A rotary stage needs the large gear of its 180:1 self-locking drive. Heights are in mm from the plane of the worm's axis.

- Worm: steel, tempered but not surface-hardened, single start, right hand, module 1, 20° pressure angle, 16 pitch diameter, 98 from the table axis.
- Hub above: flange 152 across with its face at +6, spigot 116.9, six M4 screws on a 138 circle, the first at 30°, reaching 5.3 below the face, and a 4 mm pin on the same circle at 180°.
- The gear must be dialled true on the hub before it is tightened.
- Below lies a fixed ring 162 across, its top at 0.
- The housing's bore round the gear is 185.
- Torque: 30 N m rated, 60 N m peak at a crawl. Worm speed up to 240 rpm, greased.
- Quantity: 120 a year, two in each machine.

At the peak the teeth carry 60 / 0.09 = 667 N while they slide on a fairly soft steel worm. Phosphor bronze suits that pairing. The blank is turned, then hobbed by radial infeed.

The 180 teeth of module 1 give a 180 mm pitch diameter. The outside is 183.5, which leaves 0.75 mm in the housing. The rim is 8 mm wide and hollowed to a 7 mm throat radius, so it wraps the worm and touches it along a line; straight teeth would touch at a point. The flanks are eased 0.1 mm at their ends, which lets grease in and keeps load off the edges.

The rim has to reach below the top of the fixed ring. A recess 164 across clears that ring by 1 mm all round and leaves a web 0.5 mm above it, 5.5 mm thick under the hub's flange and 3.5 mm outside it. The web is threaded through for the M4 screws.

The bore is 117 mm, so the wheel can shift on its spigot. The pin's hole is a radial slot that allows the shift.

CAD program (build123d, mm):

```python
"""Worm wheel. Throated: its flanks are the worm's envelope, so that each touches it along a line. A tooth is centred on +x."""

import math
from collections import namedtuple
from build123d import *

Thread = namedtuple("Thread", "d pitch drill clear head counterbore key")
M4 = Thread(4, 0.7, 3.3, 4.5, 7, 8, 3)
EDGE = 0.5  # chamfer on plates, and lead-in of bores and spigots
PIN_LEAD = 0.3
PIN_D = 4
SLIP = 0.02
PIN_SLOT = 1  # a pin's slot is so much longer toward the other pin or the spigot, so that the pitches needn't agree


def polar(r, angle):
    return r * math.cos(math.radians(angle)), r * math.sin(math.radians(angle))


def circle_of(count, r, start=0):
    return [polar(r, start + 360 * k / count) for k in range(count)]


INNER_SHOULDER = 117
OUTER_CLAMP_D = 162
MODULE, TEETH, PRESSURE_ANGLE, WORM_PITCH_D, BACKLASH = 1, 180, 20, 16, 0.07
DEDENDUM = 1.25 * MODULE
LEAD = math.pi * MODULE
WHEEL_R = MODULE * TEETH / 2
WORM_X = WHEEL_R + WORM_PITCH_D / 2
WHEEL_D, WHEEL_W, WHEEL_BOSS = MODULE * (TEETH + 3.5), 8, 2
THROAT_R, ROOT_RELIEF = WORM_PITCH_D / 2 - MODULE, 0.15  # the rim's hollow round the worm, and room for grease under the dedendum
END_RELIEF = 0.1  # the teeth are eased so much at their ends, which lets the grease in and keeps the load off their edges
WHEEL_RECESS_D, WHEEL_RECESS = OUTER_CLAMP_D + 2, 4.5  # clears the outer clamp ring
WHEEL_BOLT_R = 69
WHEEL_SCREWS = circle_of(6, WHEEL_BOLT_R, 30)
WHEEL_PIN = (-WHEEL_BOLT_R, 0)
HUB_FLANGE_D = 152
BELOW = (Align.CENTER, Align.CENTER, Align.MAX)


def on_face(out, level, spots):
    """Places on the face that looks along out ("+Z", "-Y", ...) at that level; spots give the other two coordinates."""
    k, sign = "XYZ".index(out[1]), 1 if out[0] == "+" else -1
    return [Plane(origin=(*spot[:k], level, *spot[k:]), z_dir=[sign * (i == k) for i in range(3)]).location for spot in spots]


def holes(places, d, depth, lead=0):
    with Locations(*places):
        Cylinder(d / 2, depth, align=BELOW, mode=Mode.SUBTRACT)
        if lead:
            Cone(d / 2, d / 2 + lead, lead, align=BELOW, mode=Mode.SUBTRACT)


def pin_slot(places, d, depth):
    """A slot at the second place that points at the first."""
    hole, slot = (Plane(place) for place in places)
    with BuildSketch(Plane(slot.origin, hole.origin - slot.origin, slot.z_dir)) as way:
        SlotOverall(d + SLIP + PIN_SLOT, d + SLIP)
    extrude(way.sketch, amount=-depth, mode=Mode.SUBTRACT)
    with BuildSketch(Plane(slot.origin, hole.origin - slot.origin, slot.z_dir)) as mouth:
        SlotOverall(d + SLIP + PIN_SLOT + 2 * PIN_LEAD, d + SLIP + 2 * PIN_LEAD)
    extrude(mouth.sketch, amount=-PIN_LEAD, taper=45, mode=Mode.SUBTRACT)


def outline(corners, plane=Plane.XY):
    """A sketch through corners (x, y, radius)."""
    with BuildSketch() as flat:
        Polygon(*[corner[:2] for corner in corners], align=None)
        for x, y, r in corners:
            if r:
                fillet(flat.vertices().sort_by_distance((x, y, 0))[0], r)
    return plane * flat.sketch


def chamfered(corners):
    """The points (diameter, z) of a turned section whose corners are (diameter, z) or (diameter, z, chamfer)."""
    points = []
    for before, (d, z, *size), after in zip(corners[-1:] + corners[:-1], corners, corners[1:] + corners[:1]):
        for other in (before, after) if size else ():
            length = math.hypot((other[0] - d) / 2, other[1] - z)
            points.append((d + (other[0] - d) * size[0] / length, z + (other[1] - z) * size[0] / length))
        if not size:
            points.append((d, z))
    return points


def turned(corners, mode=Mode.ADD):
    revolve(outline([(d / 2, z, 0) for d, z in chamfered(corners)], Plane.XZ), axis=Axis.Z, mode=mode)


def throat_rise(z):
    """How far the worm's pitch circle falls back from the wheel's, that far from the middle plane."""
    return WORM_PITCH_D / 2 - math.sqrt((WORM_PITCH_D / 2) ** 2 - z ** 2)


def flank_point(z, depth, side):
    """The point of the wheel's flank, at height z, that the worm's flank touches so deep inside the pitch circle."""
    slope, advance = math.tan(math.radians(PRESSURE_ANGLE)), LEAD / (2 * math.pi)
    reach = WORM_PITCH_D / 2 + depth
    r = math.hypot(reach, z)
    ease = END_RELIEF * (2 * z / WHEEL_W) ** 10
    along = side * (LEAD / 4 + BACKLASH / 2 + ease - (r - WORM_PITCH_D / 2) * slope) + advance * math.atan2(z, reach)
    touch = depth / (side * slope * reach / r + advance * z / r ** 2)  # there the flank's normal meets the pitch point
    return polar(math.hypot(WHEEL_R - depth, touch), math.degrees(math.atan2(touch, WHEEL_R - depth) + (along - touch) / WHEEL_R))


def tooth_gap(z):
    """The section of one gap at height z, from its root to beyond the rim."""
    root, out = DEDENDUM + ROOT_RELIEF - throat_rise(z), WHEEL_R - WHEEL_D / 2 - 0.1
    with BuildSketch(Plane.XY.offset(z)) as gap:
        with BuildLine():
            first, second = (ThreePointArc(*[flank_point(z, depth, side) for depth in (root, (root + out) / 2, out)]) for side in (-1, 1))
            Line(first @ 0, second @ 0)
            Line(first @ 1, second @ 1)
        make_face()
    return gap.sketch


WHEEL_TOP, WHEEL_WEB = WHEEL_W / 2 + WHEEL_BOSS, WHEEL_W + WHEEL_BOSS - WHEEL_RECESS
WHEEL_SECTION = [(INNER_SHOULDER, WHEEL_TOP - WHEEL_WEB, EDGE), (WHEEL_RECESS_D, WHEEL_TOP - WHEEL_WEB), (WHEEL_RECESS_D, -WHEEL_W / 2), (WHEEL_D, -WHEEL_W / 2),
                 (WHEEL_D, WHEEL_W / 2), (HUB_FLANGE_D, WHEEL_W / 2), (HUB_FLANGE_D, WHEEL_TOP), (INNER_SHOULDER, WHEEL_TOP, EDGE)]

with BuildPart() as gap:
    loft([tooth_gap(k * (WHEEL_W + 0.1) / 8) for k in range(-4, 5)])
with BuildPart() as wheel:
    turned(WHEEL_SECTION)
    Torus(WORM_X, THROAT_R, mode=Mode.SUBTRACT)
    holes(on_face("+Z", WHEEL_TOP, WHEEL_SCREWS), M4.d, WHEEL_WEB)
    pin_slot(on_face("+Z", WHEEL_TOP, [(0, 0), WHEEL_PIN]), PIN_D, WHEEL_WEB)  # radial, so that the wheel can be dialled true on its spigot
    with PolarLocations(0, TEETH, 180 / TEETH):
        add(gap.part, mode=Mode.SUBTRACT)

result = wheel.part
```
